- Bearing for the free front axle of a robot weighing 130 mg.
- Axle: carbon rod, 0.3 mm thick, turning at about 600°/s. It carries about 0.64 mN.
- Seat: a flat chassis floor, 5 mm wide, with a pair of upright lugs at each edge. The lugs of a pair are 0.62 mm apart and stand 0.45 mm above the floor. The axle's centre belongs 0.3 mm above the floor.
- Ends: two hubs, 1.0 mm across, turn with the axle. Their inner faces are 6.55 mm apart, and 0.1 mm of end play in all is wanted.
- It stays fixed to the chassis, and whatever fixes it must not reach the axle.
- No lubricant, dry air.
- 10 a year.

One tube across the whole width makes both bearings in line, which two short ones glued separately would not. It is cut from PET tube on a mandrel, and the carbon rod runs in it dry.

The outside is 0.6 mm: it puts the axle 0.3 mm above the floor and leaves 0.02 mm between the lugs for glue. The length is 6.55 − 0.1 = 6.45 mm, so the tube stands out 0.72 mm beyond the floor on each side. That keeps its open ends away from the glue at the lugs.

The bore is 0.36 mm, 0.06 mm over the rod. Over 6.45 mm this lets the axle tilt by only 0.06/6.45, about half a degree, while dust or a slightly bent rod won't jam it. The wall of 0.12 mm gives the hubs a face to run against.

CAD program (build123d, mm):

```python
"""Axle sleeve."""

from build123d import *

FOIL = 0.05  # aluminium: chassis, lever and wheels
SHEET = 0.2  # PET: collars and front hubs
TRACK = 7.0
SLEEVE_D = 0.6
SLEEVE_BORE = 0.36
FRONT_END_PLAY = 0.1  # set on a feeler
SLEEVE_LENGTH = TRACK - FOIL - 2 * SHEET - FRONT_END_PLAY
d = SLEEVE_D
bore = SLEEVE_BORE
length = SLEEVE_LENGTH

with BuildPart() as part:
    with BuildSketch():
        Circle(d / 2)
        Circle(bore / 2, mode=Mode.SUBTRACT)
    extrude(amount=length / 2, both=True)

result = part.part
```
